- Inside a steel tube of 7 mm bore, a flat lever swings on a cross pin. This spring returns it after each press.
- Datum: the pin's axis, on the tube's centre line.
- The lever holds the spring in a slit 1.2 mm wide and 7 mm long. The slit starts 5 mm below the datum and 0.7 mm off centre, towards the wall that the spring can push on, and leans 6° away from that wall going down.
- The bore is free for 100 mm below the datum, but for the lever. This hangs 52 mm down, on the side away from the wall that the spring pushes on; when pressed, its foot comes within 1.5 mm of that wall.
- Return moment on the lever: at least 50 N mm at rest, at most 200 N mm when pressed.
- The lever turns 4.3° per press, 2,000 times, in damp air.
- One per umbrella, 200,000 a year.

A single bent wire does this without any other support. The short leg is staked in the slit. The long one, 39 mm, bears on the bore about 52.6 mm below the pin.

The wire is stainless 301, 1.0 mm thick, since it stays wet. One bend of about 11° on a 4 mm radius brings the leg from the leaning slit to the wall. The lean also keeps the wire from swivelling.

As a cantilever the leg has 3 × 190,000 × 0.049 / 39³ = 0.47 N/mm. It is kinked 4° further than it sits, which gives 2.7 mm of preload: 1.3 N, or about 67 N mm at the pin. A press adds 3.9 mm and brings it to 3.1 N, about 165 N mm. The wire then sees some 1,250 MPa, which hard-drawn wire should stand; the life is to be tested.

CAD program (CadQuery, mm):

```python
"""Latch spring. Its short leg is staked in the lever's slit; the long one bears on the shaft's bore.
Drawn as it sits at rest; the free wire is bent 4° further."""

from math import asin, cos, degrees, radians, sin
import cadquery as cq

SHAFT_D = 8
SHAFT_WALL = 0.5
SLIT, SLIT_L, SLIT_LEAN = cq.Vector(0.7, -5), 7, 6  # the lean keeps the spring from swivelling
LATCH_WIRE = 1
LATCH_LEG = 39


def polar(length, angle):
    return cq.Vector(length * cos(radians(angle)), length * sin(radians(angle)))


BORE_R = SHAFT_D / 2 - SHAFT_WALL
SLIT_WAY = -90 - SLIT_LEAN
LATCH_KNEE = SLIT + polar(SLIT_L + LATCH_WIRE, SLIT_WAY)
LATCH_KINK = SLIT_LEAN + degrees(asin((BORE_R - LATCH_WIRE / 2 - LATCH_KNEE.x) / LATCH_LEG))
BEND_R = 4 * LATCH_WIRE
d = LATCH_WIRE

bend_end = LATCH_KNEE + polar(2 * BEND_R * sin(radians(LATCH_KINK / 2)), SLIT_WAY + LATCH_KINK / 2)
leg_end = bend_end + polar(LATCH_LEG, SLIT_WAY + LATCH_KINK)

line = (
    cq.Workplane("XZ")
    .moveTo(SLIT.x, SLIT.y)
    .lineTo(LATCH_KNEE.x, LATCH_KNEE.y)
    .tangentArcPoint((bend_end.x, bend_end.y), relative=False)
    .lineTo(leg_end.x, leg_end.y)
    .wire()
)

way = polar(1, SLIT_WAY)
start = cq.Plane(origin=(SLIT.x, 0, SLIT.y), xDir=(0, 1, 0), normal=(way.x, 0, way.y))

result = cq.Workplane(start).circle(d / 2).sweep(line)
```
